A robot's drive wheel runs on its own bearings, and a cap on its outer face passes torque from the gearbox shaft to the hub: 11 N m rated, 32 N m at peak, both ways. Measured from the floor of the hub's recess, which is 71 mm across and 5.5 mm deep, a 41.98 mm bore runs inward and the bearing's outer ring ends 3.5 mm down. Inside it, a circlip 29 mm across sits on a spindle that ends 0.5 mm down. The shaft has a 15 x 1 spline with 13 teeth and reaches 6 mm out of the recess's floor. That floor has four M5 threads, 9 mm deep, on a 56 mm circle. A fixed cover stands 12.5 mm out. The cap comes off whenever a tyre is changed. Production is 300 caps a year.

The spline decides the material. Over 6 mm of length and 0.9 mm of tooth height, 32 N m presses the flanks with about 67 MPa if all 13 teeth bear, and 90 MPa if three quarters do, with reversals. I turn the cap from tempered 42CrMo4, broach the spline and induction harden it.

The flange is 70 mm across and 6 mm thick, so it uses the whole length of the shaft's spline and stands only 0.5 mm out of the hub. Four countersunk M5 screws on a 56 mm circle hold it. Peak torque asks 1,143 N at that radius, which their clamping carries by friction.

A spigot of 41.92 mm centres the cap in the hub's bore. It is 3.35 mm long, so it stops 0.15 mm short of the bearing's outer ring: the ring can't wander out, yet the flange still seats. The spigot is hollow, 34 mm inside, to clear the circlip.

The part in build123d (millimetres):

```python
"""Drive cap."""

import math
from build123d import *

CLEAR = {3: 3.4, 4: 4.5, 5: 5.5, 6: 6.6, 8: 9}  # ISO 273
SINK = 2.24  # head of an ISO 10642 screw, in diameters
WHEEL_W = 35
WHEEL_X = 69
OUTPUT_D = 15
SPLINE_TEETH = 13  # DIN 5480, 15 x 1; its involute flanks are drawn straight
WHEEL_BEARING, HUB_LIP, CAP_D, CAP_T, CAP_PCD = (20, 42, 12), 2, 70, 6, 56  # bearing 6004-2RS
SEAT_X, CAP_X = WHEEL_X + HUB_LIP, WHEEL_X + WHEEL_W - CAP_T + 0.5


def ring(d, z=0):
    return [Rot(0, 0, 45 + 90 * k) * Pos(d / 2, 0, z) for k in range(4)]


CUT = Mode.SUBTRACT


def outline(plane, corners):
    """A sketch through corners (u, v), rounded where a corner is (u, v, radius)."""
    with BuildSketch(plane) as sketch:
        Polygon(*[c[:2] for c in corners], align=None)
        for u, v, r in (c for c in corners if len(c) == 3):
            fillet(sketch.vertices().sort_by_distance((u, v, 0))[0], r)
    return sketch.sketch


def prism(plane, start, end, corners, mode=Mode.ADD):
    extrude(outline(plane.offset(start), corners), end - start, dir=plane.z_dir, mode=mode)


def countersinks(places, size, depth):
    with Locations(*places):
        CounterSinkHole(CLEAR[size] / 2, SINK * size / 2, depth, 90)


def turned(outside, inside=None):
    """Revolves about z; both contours are (diameter, z), from the lower end to the upper."""
    inside = inside or [(0, outside[0][1]), (0, outside[-1][1])]
    revolve(outline(Plane.XZ, [(d / 2, z) for d, z in [*outside, *reversed(inside)]]), Axis.Z)


XY = Plane.XY
HUB_BORE = WHEEL_BEARING[1] - 0.02
CAP_SPIGOT = CAP_X - SEAT_X - 2 * WHEEL_BEARING[2] - 0.15  # shuts the outer rings in
CAP_OUTSIDE = [(HUB_BORE - 1, -CAP_SPIGOT), (HUB_BORE - 0.06, 0.5 - CAP_SPIGOT), (HUB_BORE - 0.06, 0), (CAP_D, 0), (CAP_D, CAP_T)]
CAP_INSIDE = [(34, -CAP_SPIGOT), (34, 0), (OUTPUT_D - 2, 0), (OUTPUT_D - 2, CAP_T)]


def spline(root, tip, play=0):
    """The corners of the output's spline between two diameters; the play is in degrees a flank."""
    corners = []
    for k in range(SPLINE_TEETH):
        for d, flank in ((root, -1), (tip, -1), (tip, 1), (root, 1)):
            turn = math.radians((360 * k + 90 * flank) / SPLINE_TEETH + flank * (2.5 * (OUTPUT_D - 1.1 - d) + play))
            corners.append((d / 2 * math.cos(turn), d / 2 * math.sin(turn)))
    return corners


CAP_SPLINE = spline(OUTPUT_D - 1.95, OUTPUT_D, 0.15)

with BuildPart() as cap:
    turned(CAP_OUTSIDE, CAP_INSIDE)
    prism(XY, 0, CAP_T, CAP_SPLINE, CUT)
    countersinks(ring(CAP_PCD, CAP_T), 5, CAP_T)

result = cap.part
```
